Job: take the torque of a small pinion to the gear motor's through shaft, at a quarter of the pinion's speed. 10 N m at 25 rpm, 17 N m at peaks, both directions, in grease.

Measure from the motor's middle plane outward, in mm:

- Shaft: 13.995 across, with a stop at 4.5 and a bearing shim at 23. Leave 0.1 end play. Its key is 5 x 5 x 16, standing 2 proud, centred at 13.7.
- Pinion: 12 teeth, module 1, 20 degrees, shift +0.45, from 7 to 18, axis 30.5 away. Beyond it, at 18, lies a shim 14 across.
- On the pinion's shaft a hub of 16 begins at 7 and runs inward.
- A rack gear, 37.2 across, has its side face at 7; its axis is 32.2 away.
- The rotor, 10 thick, crosses at the middle plane, 15.5 from the shaft's axis.

Teeth can't be ground here. We need 10,000 a year.

A quarter of the speed from 12 teeth means 48. With a shift of +0.05 they fit the 30.5 centres, and the gear is 50.1 across. That is wide enough to reach past the rack gear and the pinion's shim, so its rim has to lie between them. It runs from 8 to 17, 1 mm clear at each side, which makes a 9 mm face.

At the peak the teeth carry 17 / 0.024 = 708 N, and 708 / (9 x 1) = 79 MPa before the factor for tooth shape. Case-hardened 16MnCr5 has ample reserve, even with teeth left as hobbed. Only the bore is ground after hardening.

The hub fills the space from the stop to the shim, 4.5 to 22.9, so no other part is needed to hold the gear. It is 23 across, which leaves 2.2 mm over the keyway's middle and 1.9 mm at its corners. The key presses on it with 17 / 0.007 = 2,430 N over 11 x 2 mm, about 110 MPa. The keyway runs right through for the broach.

The model, in CadQuery:

```python
"""Output gear. Its axis is z, with z = 0 in the motor's middle plane; the brief's outward is -z."""

import math
import cadquery as cq

PRESSURE_ANGLE = 20
OUTPUT_TEETH_FORM = dict(module=1, teeth=48, shift=0.05, backlash=0.04)
LEAD_IN = 0.4
SMALL_EDGE = 0.3
END_PLAY = 0.1  # of the gear, between the shaft's stop and the bearing shim
BEARING_6001 = (12, 28, 8)
THICK_SHIM = (12, 18, 1)
LARGE_KEY = (5, 16, 3, 2.3)
BEARING_FLOOR_Y = 32
SHAFT_END = 51
GEAR_BORE = 14
GEAR_HUB_D = 23
STOP_Y = 4.5
SHOULDER_Y = BEARING_FLOOR_Y - BEARING_6001[2] - THICK_SHIM[2]  # each bearing is pressed on up to this shoulder, and its shim shuts the gear in
GEAR_HUB = (STOP_Y, SHOULDER_Y - END_PLAY)
OUTPUT_FACE = (-17, -8)


def slope(degrees):
    return math.tan(math.radians(degrees))


def polar(radius, degrees):
    return radius * math.cos(math.radians(degrees)), radius * math.sin(math.radians(degrees))


def pitch_d(form):
    return form["module"] * form["teeth"]


def tip_d(form):
    return pitch_d(form) + 2 * form["module"] * (1 + form["shift"])


def cut_teeth(form, face):
    """What the hob takes out of a blank over the face (from, to); a tooth lies on +x."""
    m, z, x = form["module"], form["teeth"], form["shift"]
    r, alpha = pitch_d(form) / 2, math.radians(PRESSURE_ANGLE)
    base, root, top = r * math.cos(alpha), r - m * (1.25 - x), tip_d(form) / 2 + 0.1 * m
    involute = lambda a: math.tan(a) - a
    tooth = (m * (math.pi / 2 + 2 * x * slope(PRESSURE_ANGLE)) - form["backlash"]) / (2 * r)
    gap = lambda radius: math.degrees(math.pi / z - tooth - involute(alpha) + involute(math.acos(min(base / radius, 1))))
    start = max(base, root + 0.4 * m)
    flank = [(q, gap(q)) for q in (start + (top - start) * (k / 5) ** 1.4 for k in range(6))]
    foot = gap(start) - math.degrees(0.25 * m / root)
    a, b = face[0] - 0.1, face[1] + 0.1
    one = (
        cq.Workplane("XY", origin=(0, 0, a))
        .moveTo(*polar(root, -foot))
        .radiusArc(polar(root + 0.25 * m, -gap(start)), -0.3 * m)
        .lineTo(*polar(start, -gap(start)))
        .spline([polar(q, -t) for q, t in flank[1:]], includeCurrent=True)
        .threePointArc((top, 0), polar(top, gap(top)))
        .spline([polar(q, t) for q, t in flank[-2::-1]], includeCurrent=True)
        .lineTo(*polar(root + 0.25 * m, gap(start)))
        .radiusArc(polar(root, foot), -0.3 * m)
        .close()
        .extrude(b - a)
        .val()
    )
    return cq.Workplane("XY").polarArray(0, 180 / z, 360, z).eachpoint(lambda loc: one.moved(loc))


hub_r, tip_r, bore_r = GEAR_HUB_D / 2, tip_d(OUTPUT_TEETH_FORM) / 2, GEAR_BORE / 2
bottom, top = -GEAR_HUB[1], -GEAR_HUB[0]

# half section (radius, z), with its outer edges and the bore's mouths chamfered
blank = (
    cq.Workplane("XZ")
    .polyline([
        (hub_r - LEAD_IN, bottom),
        (hub_r, bottom + LEAD_IN),
        (hub_r, OUTPUT_FACE[0]),
        (tip_r - SMALL_EDGE, OUTPUT_FACE[0]),
        (tip_r, OUTPUT_FACE[0] + SMALL_EDGE),
        (tip_r, OUTPUT_FACE[1] - SMALL_EDGE),
        (tip_r - SMALL_EDGE, OUTPUT_FACE[1]),
        (hub_r, OUTPUT_FACE[1]),
        (hub_r, top - LEAD_IN),
        (hub_r - LEAD_IN, top),
        (bore_r + LEAD_IN, top),
        (bore_r, top - LEAD_IN),
        (bore_r, bottom + LEAD_IN),
        (bore_r + LEAD_IN, bottom),
    ])
    .close()
    .revolve(360, (0, 0, 0), (0, 1, 0))
)

hub_keyway = cq.Workplane("XY").box(bore_r + LARGE_KEY[3], LARGE_KEY[0], 2 * SHAFT_END, centered=(False, True, True))

result = blank.cut(cut_teeth(OUTPUT_TEETH_FORM, OUTPUT_FACE)).cut(hub_keyway)
```
